Four power devices in TO-220 cases stand in a row on a circuit board inside the closed console of a wire bonder, in still air, and need one common cooler; the yearly need is 200. Together they lose an estimated 8 W, of which the force coil's transistor makes up to 7 V × 0.5 A = 3.5 W. From the middle of the row and the board's top, their tab holes lie at ±10.5 and ±31.5 mm, 18.7 mm up, with 0.25 mm insulating pads behind the tabs; the board has screw holes at ±21 mm, 3.5 mm behind the cooling face, ends 20 mm behind that face, and has other screw heads that leave 45 mm to either side.

Still air has to carry off 8 W, so surface counts. A finned 6063 extrusion gives it without machining: I saw off 50 mm, tap the holes and anodise it black, which radiates better than bare metal.

The section is 86 mm wide and 20 mm deep, with a 6 mm wall and 13 fins at 7 mm pitch. That is about 0.027 m² of surface. At an assumed 5 W/m²K, 8 W warms it by 8 / (0.027 × 5) = 59 K, which is still to be tested in the closed console.

The fins stand upright, and their tips lie at the board's edge, so air enters from the side although the board closes the channels below.

The holes follow the fins. The four M3 threads for the tabs come out midway between two fins, where a tap can run through. The two threads from below, 8 mm deep, lie in front of a fin's root, so there is metal all round them.

The model, in build123d:

```python
"""Heat sink."""

import math
from build123d import *

PITCH = {2: 0.4, 2.5: 0.45, 3: 0.5, 4: 0.7, 5: 0.8, 6: 1, 7: 0.75, 8: 1.25, 9: 0.75, 12: 1, 14: 1, 18: 1}  # coarse, but fine on the bushes of panel parts
DRILL_POINT = 0.3  # of its diameter, at 118 degrees
SINK = (86, 20, 50)
SINK_WALL = 6
FIN_PITCH = 7
FIN_T = (2, 1.4)
SINK_SCREWS = [(-21, -3.5), (21, -3.5)]
TO220_HOLE_Z = 18.7
ON_SINK = {"Motor regulator": (-31.5, 5), "Force transistor": (-10.5, 3), "Signal regulator": (10.5, 3), "Ultrasonic amplifier": (31.5, 5)}  # place, legs
ADD = Mode.ADD
CUT = Mode.SUBTRACT
X, Y, Z = (1, 0, 0), (0, 1, 0), (0, 0, 1)
WAYS = {"x": X, "y": Y, "z": Z}


def across(axis, at):
    return {"x": Plane.YZ.offset(at), "y": Plane.XZ.offset(-at), "z": Plane.XY.offset(at)}[axis]


def outline(points):
    """A polygon; a third number rounds that corner."""
    with BuildSketch() as sketch:
        Polygon(*[p[:2] for p in points], align=None)
        for p in points:
            if len(p) > 2:
                fillet(sketch.vertices().sort_by_distance((*p[:2], 0))[0], p[2])
    return sketch.sketch


def discs(d, places=((0, 0),)):
    with BuildSketch() as sketch:
        with Locations(*places):
            Circle(d / 2)
    return sketch.sketch


def pull(sketch, axis, span, mode=ADD):
    extrude(across(axis, min(span)) * sketch, amount=max(span) - min(span), dir=WAYS[axis], mode=mode)


def holes(d, axis, span, places=((0, 0),)):
    pull(discs(d, places), axis, span, CUT)


def drilled(d, axis, span, places=((0, 0),)):
    """Blind holes from span[0] to span[1], and the drill's point beyond."""
    mouth, end = span
    depth, turn = abs(end - mouth), Rot(180 * ((end > mouth) == (axis == "y")), 0, 0)
    drill = revolve(Plane.XZ * outline([(0, 0), (d / 2, 0), (d / 2, depth), (0, depth + DRILL_POINT * d)]), Axis.Z, mode=Mode.PRIVATE)
    add([across(axis, mouth) * Pos(place) * turn * drill for place in places], mode=CUT)


def tapped(d, axis, span, places=((0, 0),)):
    """Blind threads; the core hole runs on for three pitches."""
    mouth, end = span
    holes(d, axis, span, places)
    drilled(d - PITCH[d], axis, (mouth, end + math.copysign(3 * PITCH[d], end - mouth)), places)


def sink_section():
    """Its face lies on y = 0, with the tapered fins behind it."""
    (wide, deep, _), (root, tip) = SINK, FIN_T
    fins = [(root - wide) / 2 + k * FIN_PITCH for k in range(round((wide - root) / FIN_PITCH) + 1)]
    flanks = [(x + side * t / 2, y) for x in fins for side, t, y in ((-1, root, -SINK_WALL), (-1, tip, -deep), (1, tip, -deep), (1, root, -SINK_WALL))]
    with BuildSketch() as sketch:
        add(outline([(wide / 2, 0), (-wide / 2, 0), *flanks[1:-1]]))
        fillet(sketch.vertices().filter_by_position(Axis.Y, -SINK_WALL - 0.1, -SINK_WALL + 0.1), 1)
        fillet([v for v in sketch.vertices() if not 0.1 - deep < v.Y < -0.1], 0.5)
    return sketch.sketch


with BuildPart() as part:
    pull(sink_section(), "z", (0, SINK[2]))
    holes(3, "y", (-SINK_WALL, 0), [(x, TO220_HOLE_Z) for x, _ in ON_SINK.values()])
    tapped(3, "z", (0, 8), SINK_SCREWS)

result = part.part
```
